Four of these stand round the collar of a folding grappling hook and together form the forks in which its claws swing; 12,000 are needed a year. Measure from the shaft's axis and from the bracket's foot. The bracket is fixed to a flat on the 304 collar, 8 mm from the axis and 7 mm wide, midway between two claw planes that stand at 90°. It provides one side of each claw's fork, with its face 2.7 mm from the claw's middle plane. Both pivots lie 19.5 mm out and 12.5 mm up. One pivot pin passes through with a 6.8 mm shank, and the next ends here in a 5.5 mm tail. Each pin can pull with 3 kN toward the crown. A flat cap, 32 mm across, comes down to 22 mm above the foot. The hook is used in water and mud.

At 12,000 a year a simple press tool pays, so the bracket is pierced, bent and cut off from 2.5 mm 304 sheet, which also welds well to the collar. Two 45° bends turn a narrow web into two wings at right angles. The web keeps a flat 4.2 mm wide over the full 21 mm height, and is welded there. That height stays 1 mm below the cap.

The inside bend radius is 2.5 mm, one sheet thickness. The wings reach 29 mm from the axis, and the holes stay at least 5.3 mm from the bends, so bending does not pull them oval. One hole is 7 mm, for the pin's shank, and the other 5.5 mm, for its tail. The smaller one is worse loaded: 3000 / (5.5 × 2.5) = 218 MPa in bearing. Above the 7 mm hole, 5 mm of metal resists the pull toward the crown. The lower edge sweeps up toward the outer end.

The model, in FreeCAD:

```python
"""Bracket."""

from math import radians, sqrt, tan

import FreeCAD as App
import Part
from FreeCAD import Vector

SHEET, BEND, BEND_R, CORNER_R = 2.5, 45, 2.5, 0.8
BRACKET_H, WING_REACH = 21, 29
SWEEP_AT, SWEEP_RISE, SWEEP_R = 17, 4.5, 32  # the wing's curved lower edge
PIVOT_R, PIVOT_H = 19.5, 12.5
SLOT = 5.4
NECK_AF = 16
KNEE = NECK_AF / sqrt(2) - SLOT / 2  # where the backs of web and wing meet
PIN_HOLE = 7
TAIL_HOLE = 5.5

back, face, inner_knee = SLOT / 2, SLOT / 2 + SHEET, KNEE + SHEET * tan(radians(BEND / 2))


def edges_at(shape, *points):
    """The shape's straight edges with their middles at the given points."""
    return [
        e for e in shape.Edges
        if isinstance(e.Curve, Part.Line)
        and any((e.CenterOfMass - Vector(*p)).Length < 0.01 for p in points)
    ]


# A narrow web lies on the collar's neck, with a wing bent from each side
plan = Part.makePolygon([Vector(x, y, 0) for x, y in [
    (WING_REACH, back), (KNEE, back), (back, KNEE), (back, WING_REACH),
    (face, WING_REACH), (face, inner_knee), (inner_knee, face), (WING_REACH, face),
    (WING_REACH, back),
]])
bracket = Part.Face(plan).extrude(Vector(0, 0, BRACKET_H))
mid = BRACKET_H / 2
bracket = bracket.makeFillet(
    BEND_R + SHEET, edges_at(bracket, (KNEE, back, mid), (back, KNEE, mid))
)
bracket = bracket.makeFillet(
    BEND_R, edges_at(bracket, (inner_knee, face, mid), (face, inner_knee, mid))
)

outline = Part.makePolygon([Vector(x, 0, z) for x, z in [
    (0, 0), (SWEEP_AT, 0), (WING_REACH, SWEEP_RISE),
    (WING_REACH, BRACKET_H), (0, BRACKET_H), (0, 0),
]])
wing = Part.Face(outline).extrude(Vector(0, 2 * WING_REACH, 0))
wing = wing.makeFillet(SWEEP_R, edges_at(wing, (SWEEP_AT, WING_REACH, 0)))
wing = wing.makeFillet(CORNER_R, edges_at(
    wing, (WING_REACH, WING_REACH, SWEEP_RISE), (WING_REACH, WING_REACH, BRACKET_H)
))
bracket = bracket.common(wing)
bracket = bracket.common(wing.mirror(Vector(0, 0, 0), Vector(1, -1, 0)))

# One wing takes the shank of a pin, the other the tail of the next
tail_hole = Part.makeCylinder(
    TAIL_HOLE / 2, WING_REACH, Vector(PIVOT_R, 0, PIVOT_H), Vector(0, 1, 0)
)
pin_hole = Part.makeCylinder(
    PIN_HOLE / 2, WING_REACH, Vector(0, PIVOT_R, PIVOT_H), Vector(1, 0, 0)
)

result = bracket.cut(tail_hole).cut(pin_hole).removeSplitter()
Part.show(result)
```
